Everything low in a delivery robot's base stands on this part. Datum in mm: x from the axle toward the doors, y from the middle, underside 32 above the floor.

- M5 threads above: (±89,±80) (±89,±136) towers; (-58,±81) (0,±81) (58,±81) strap; (217,±75) posts.
- M6 guide rods: (±55,±124). With the robot lifted, each pair carries about 120 N.
- M4 charging blocks: (-236,±23) (-236,±51).
- Skirt below, M4 screws upward: (-252,±37) (-166,±197) (-104,±203).
- Driver access from below: (-130,±178) (-50,±96), heads 7; wheel clamp screws (±15,±112) (±15,±136). The clamps, 50 x 40 about (0,±124), go in from below too.
- Casters sweep radius 56 round (-195,±105) and (168,±132).
- Wheels: inner face y 155, reaching x ±76 at plate height; brake drums reach in to y 145, x ±39.
- Down-looking sensors, bodies 26 x 11: (-253,0) across; (-204,±178) turned 38°.
- Battery on top: 4.5 kg, x -98 to 222, y ±65.
- Wet floors; 800 yearly.

Many hole patterns must agree with one another, so one flat laser-cut plate carries them all and locates the base without jigs. Steel S355, 3 mm thick, carries the battery and the hanging wheels; powder coating protects it from wet floors.

The outline is mostly clearance. Circles of radius 58 leave 2 mm round the front casters. At the rear the plate narrows to a tongue between the casters, which still carries the battery and both posts. The wheel notches start at y 152 and run from x -80 to 88. They step in to y 141 for the brake drums and to y 98 for the wheel clamps, which go in from below, and a driver on their screws.

Clearance holes of 5.5, 6.6 and 4.5 mm take the screws that come up from below into towers, strap, posts, rods and charging blocks. The skirt's M4 screws need threads in the plate itself, and 3 mm is thin for that, so it has 5.4 mm holes for pressed-in nuts. Four 12 mm holes pass a screwdriver, and three windows fit the sensor bodies.

The model, in build123d:

```python
"""Floor plate."""

import math
from build123d import *

CLEAR = {3: 3.4, 4: 4.5, 5: 5.5, 6: 6.6, 2.2: 2.6, 2.9: 3.3, 3.5: 3.9}  # clearance hole by screw
CLINCH = {3: 4.2, 4: 5.4, 5: 6.4, 6: 8.7}  # hole by self-clinching nut, for sheet that is thinner than its screw
NOSE_SCREWS = [(-130, 178), (-50, 96)]
PAD_Y = 37
PAD_SCREWS, PAD_BLOCK_SCREWS = ([(x, PAD_Y + y) for y in (-14, 14)] for x in (-255, -236))
PLATE = 3
HEAVY = 4
FLOOR_Z = 32
FLOOR_TOP = FLOOR_Z + PLATE
TOWER_X = 107
TOWER_FEET = [(89, 80), (89, 136)]
SKIRT_SCREWS = [(-252, PAD_Y), (-166, 197), (-104, 203)]
CLIFFS = {-1: [(-204, 178, 38), (-253, 0, 90)], 1: [(232, 110, 90)]}  # x, y and turn of the floor sensors: beyond the casters at either end
BATTERY = (320, 130, 50)
MAT_T = 6
CUSHION_T = 3
PACK_END = PLATE - TOWER_X + MAT_T + BATTERY[0]
HATCH_X = PACK_END + CUSHION_T
POST_W = 16
POST_AT = (HATCH_X - POST_W / 2, 75)
STRAP_FEET = [(-58, 81), (0, 81), (58, 81)]
WHEEL_W = 46
WHEEL_Y = 178
CARRIER_Y = 124
GUIDE_X = 55
CLAMP_L = 50
CASTERS, CASTER_ROOM = {-1: (195, 105), 1: (168, 132)}, 58  # how far the front and the rear pair stand from the axle and the middle


def tan(degrees):
    return math.tan(math.radians(degrees))


def both(points):
    """The points and their mirror images in y."""
    return [(p[0], side * p[1], *p[2:]) for p in points for side in ((-1, 1) if p[1] else (1,))]


def whole(half):
    """The corners of a plan that is symmetric in y."""
    return [*half, *((p[0], -p[1], *p[2:]) for p in half[::-1] if p[1])]


def outline(corners, inset=0):
    """A closed wire through corners (u, v, radius), moved inward by inset."""
    points = [Vector(*c[:2]) for c in corners]
    hand = math.copysign(1, sum(a.cross(b).Z for a, b in zip(points, points[1:] + points[:1])))
    turns = []
    for before, p, after, corner in zip(points[-1:] + points, points, points[1:] + points[:1], corners):
        a, b = (p - before).normalized(), (after - p).normalized()
        angle = math.atan2(a.cross(b).Z, a.dot(b))
        p += Vector(-a.Y - b.Y, a.X + b.X) * (hand * inset / (1 + a.dot(b)))
        radius = max(corner[2] - inset * hand * math.copysign(1, angle), 0.6) if any(corner[2:]) else 0
        reach = radius * math.tan(abs(angle) / 2)
        turns.append((p - a * reach, p + (b - a).normalized() * (radius / math.cos(angle / 2) - radius), p + b * reach) if radius else (p,))
    edges = []
    for turn, following in zip(turns, turns[1:] + turns[:1]):
        if len(turn) > 1:
            edges.append(Edge.make_three_point_arc(*turn))
        edges.append(Edge.make_line(turn[-1], following[0]))
    return Wire(edges)


def peg(at, way, radius, length, draft=0):
    """A cylinder from at along way; with draft, a cone that widens that way."""
    plane = Plane(at, z_dir=way)
    return Solid.make_cone(radius, radius + length * tan(draft), length, plane) if draft else Solid.make_cylinder(radius, length, plane)


def holes(plane, points, d, start, end):
    """Round holes along the plane's normal."""
    return [peg(plane.from_local_coords((*p[:2], start)), plane.z_dir, d / 2, end - start) for p in points]


XY = Plane.XY
CUT = Mode.SUBTRACT


def cliff_places(end):
    """In plan, of the floor sensors at this end."""
    return [Pos(x, y) * Rot(0, 0, math.copysign(turn, y)) for x, y, turn in both(CLIFFS[end])]


FRONT_CASTERS = both([(-CASTERS[-1][0], CASTERS[-1][1])])


def pierce(plane, start, end, *patterns):
    """Cutters for hole patterns, each given as (points, diameter)."""
    return [hole for points, d in patterns for hole in holes(plane, points, d, start, end)]


def fore_and_aft(points):
    return both(points) + both([(-x, y) for x, y in points])


GUIDES = fore_and_aft([(GUIDE_X, CARRIER_Y)])
SENSOR_WINDOW = (26.6, 11.6, 1)

notch, clamp, end = WHEEL_Y - WHEEL_W / 2 - 3, CLAMP_L / 2 + 3, HATCH_X + HEAVY
rear, tongue = (v - CASTER_ROOM for v in CASTERS[1])
recess = [(62, notch, 4), (50, notch - 11, 4), (clamp, notch - 11, 4), (clamp, CARRIER_Y - 26, 5)]  # for the brake drum at full droop, and for the axle clamp, which goes in from below
with BuildPart() as plate:
    with BuildSketch(XY.offset(FLOOR_Z)):
        add(Face(outline(whole([(end, 86, 5), (206, 86, 5), (190, tongue, 20), (rear, tongue, CASTER_ROOM - 2), (rear, 195, 5), (88, 195, 5), (88, notch, 4),
                                *recess, *((-x, y, r) for x, y, r in recess[::-1]),
                                (-80, notch, 4), (-80, 213, 5), (-150, 215, 60), (-209, 195, 60), (-238, 151, 3), (-225, 140), (-240, 88), (-258, 88, 3),
                                (-262, 60, 100), (-264, 0, 300)]))))
        with Locations(*FRONT_CASTERS):
            Circle(CASTER_ROOM, mode=CUT)
        with Locations(*cliff_places(-1)):
            RectangleRounded(*SENSOR_WINDOW, mode=CUT)
    extrude(amount=PLATE)
    add(pierce(XY, FLOOR_Z, FLOOR_TOP, (fore_and_aft(TOWER_FEET) + both([*STRAP_FEET, POST_AT]), CLEAR[5]), (both(PAD_BLOCK_SCREWS), CLEAR[4]),
               (both(SKIRT_SCREWS), CLINCH[4]), (GUIDES, CLEAR[6]), (both(NOSE_SCREWS), 12)), mode=CUT)

result = plate.part
```
